- Cover over the control electronics on the front of a laboratory centrifuge; 600 a year. Room air, wiped by hand.
- Datum: the bend in the steel front panel, at the middle of the controls; mm. Below the bend the panel is vertical, above it leans back 43°.
- On the slope, measured up from the bend: display bezel with a collar 120.4 × 91.4, centre 35 up; keys 13 across at (−90, 35), (90, 53), (90, 20); a 6 mm knob shaft in a 7.5 mm bush, square to the slope, on the line of its face carried on below the bend, at −30.
- The circuit board's lower end, 112 wide, stands out 18.5 in front of the vertical wall and must be covered.
- Air passes into a panel opening 252 × 46, centred 124 below the bend.
- The panel has 4.2 mm holes at ±85, 48 and 160 below the bend, reached from behind.
- Vents on either side begin 144 from the middle.
- No fastener may show.

A slope, a bulge and a sloping chin in one skin can't be bent from sheet, so this is injection-moulded. It encloses electronics, hence ABS of grade V0, which puts itself out.

The board's lower end sets the bulge. Seen from above, the front is an arc of 325 mm radius that stands 30 mm off the panel in the middle and runs out almost flush at the ends, 132 mm to each side. With a 3 mm wall it stays about 3.5 mm clear of the board's corners, and the vents beside it stay free.

On the slope the skin is 3 mm thick. The window is 121 × 92 mm, 0.3 mm clear round the bezel's collar, and the key holes of 14.4 mm leave 0.7 mm above and below each key.

Air enters by 88 holes of 3.6 mm. They and the four screw bosses point straight forward, the way the mould opens, so they need no slides. The window and the round holes on the slope are square to it, 43° off that way. The mould's halves can meet inside them, but the left and right sides of fully round holes would be undercut, by 0.14 mm at the keys and 0.22 mm at the knob. So those sides have flats that narrow the hole by 0.3 mm each, which still leaves 0.4 mm beside the keys and 0.45 mm beside the knob's bush. The bosses are screwed from behind, which leaves the face clean. But all four sit below the bend, and alone they would leave the skin's upper edge free, 102 mm above it: a bend 1° out would leave a gap of 1.8 mm there. So a strip of double-sided tape, 10 mm wide and 0.2 mm thick, holds that edge to the panel. It lies 2 mm in from the edge, which is pressed down once the screws are tight. The lower part is set back by 1 mm, which leaves its front wall 2 mm thick.

The part in CadQuery (millimetres):

```python
"""Fascia. The datum, the bend at the middle of the controls, lies at (137, -310, 310); X runs to the right, Y to the rear, Z up."""

from math import cos, radians, sin, tan
import cadquery as cq

FRONT = -310
CREASE_Z = 310
BROW_Z = 410
LEAN = 43
VENT_ROWS = [168 + 12 * k for k in range(4)]
FASCIA_X, FASCIA_HALF, FASCIA_TOP, FASCIA_WALL = 137, 132, 102, 3  # double-sided tape holds the top edge to the panel
BULGE_R, BULGE_Y, STEP_Z, CHIN_Z, SCOOP = 325, -340, 161, 105, 37
DOT_PITCH, DOTS = 11.7, 22
FASCIA_CORNER = 1.5
SCREEN, SCREEN_UP, KNOB_UP = (117, 88), 35, -30
KEYS = [(-90, 35), (90, 53), (90, 20)]
KEY_D = 13
HOLE_FLAT = 0.3  # taken off the left and right of each round hole on the slope, where the mould would catch
FASCIA_BOSSES = [(FASCIA_X + u, z) for u in (-85, 85) for z in (150, 262)]
SLOPE = cq.Plane((FASCIA_X, FRONT, CREASE_Z), (1, 0, 0), (0, -cos(radians(LEAN)), sin(radians(LEAN))))


def on_slope(up, out=0, across=0):
    return SLOPE.toWorldCoords((across, up, out))


def fascia_body(inset=0, step=0):
    """The fascia's bulge, or with an inset the room behind it."""
    radius, half = BULGE_R - inset - step, FASCIA_HALF + inset
    nose, chin = on_slope(-60, FASCIA_WALL - inset), CHIN_Z + inset / sin(radians(SCOOP))
    top, brow = ((p.y, p.z) for p in (on_slope(FASCIA_TOP), on_slope(FASCIA_TOP - 3.5, FASCIA_WALL)))
    back = [(top[0], chin), top] if inset else [(FRONT, chin), (FRONT, CREASE_Z), top, brow]
    section = (
        cq.Workplane("YZ")
        .polyline([*back, (nose.y, nose.z), (nose.y, chin + (FRONT - 1 - nose.y) / tan(radians(SCOOP))), (FRONT - 1, chin)])
        .close()
        .extrude(2 * FASCIA_X)
    )
    if not inset:
        crease = cq.selectors.NearestToPointSelector((FASCIA_X, FRONT, CREASE_Z))
        section = section.edges(crease).fillet(FASCIA_CORNER)

    sides = (
        cq.Workplane("XY", origin=(FASCIA_X, 0, 0))
        .polyline([(0.5 - half, FRONT - 40), (half - 0.5, FRONT - 40), (half + 1, FRONT + 80), (-half - 1, FRONT + 80)])
        .close()
        .extrude(BROW_Z)
    )
    plan = (
        cq.Workplane("XY", origin=(FASCIA_X, BULGE_Y + BULGE_R, 0))
        .circle(radius)
        .extrude(BROW_Z)
        .intersect(sides)
    )
    body = section.intersect(plan)
    if inset:
        body = body.edges().filter(lambda edge: edge.Center().y < FRONT).fillet(FASCIA_CORNER)
    return body


def control_openings(margin=2):
    """Window, key holes and knob hole, in the plane of the slope."""
    round_holes = [*((u, v, KEY_D / 2 + 0.7) for u, v in KEYS), (0, KNOB_UP, 4.5)]
    return (
        cq.Sketch()
        .push([(0, SCREEN_UP)])
        .rect(SCREEN[0] + 2 * margin, SCREEN[1] + 2 * margin)
        .reset()
        .vertices()
        .fillet(3)
        .reset()
        .push(KEYS)
        .circle(KEY_D / 2 + 0.7)
        .reset()
        .push([(0, KNOB_UP)])
        .circle(4.5)
        .reset()
        .push([(u + way * (r - HOLE_FLAT + 1), v) for u, v, r in round_holes for way in (-1, 1)])
        .rect(2, 6, mode="s")
        .reset()
    )


def boss_cones(r1, r2, height):
    """A cone at each boss, running forward from the back plane."""
    return (
        cq.Workplane("XZ", origin=(0, FRONT, 0))
        .pushPoints(FASCIA_BOSSES)
        .eachpoint(lambda loc: cq.Solid.makeCone(r1, r2, height).moved(loc), useLocalCoordinates=True)
    )


above_step = (
    cq.Workplane(cq.Plane((FASCIA_X, FRONT, STEP_Z), (1, 0, 0), (0, 0.03, 1)))
    .rect(600, 600)
    .extrude(300)
)
room = fascia_body(FASCIA_WALL).cut(boss_cones(3.6, 3.9, 17))
vents = (
    cq.Workplane("XZ", origin=(0, FRONT, 0))
    .pushPoints([(FASCIA_X + DOT_PITCH * (k - (DOTS - 1) / 2), z) for z in VENT_ROWS for k in range(DOTS)])
    .circle(1.8)
    .extrude(40)
)
openings = cq.Workplane(SLOPE).placeSketch(control_openings()).extrude(FASCIA_WALL)

result = (
    fascia_body()
    .intersect(above_step)
    .union(fascia_body(step=1))
    .cut(room)
    .cut(boss_cones(1.42, 1.28, 14))
    .cut(vents)
    .cut(openings)
)
```
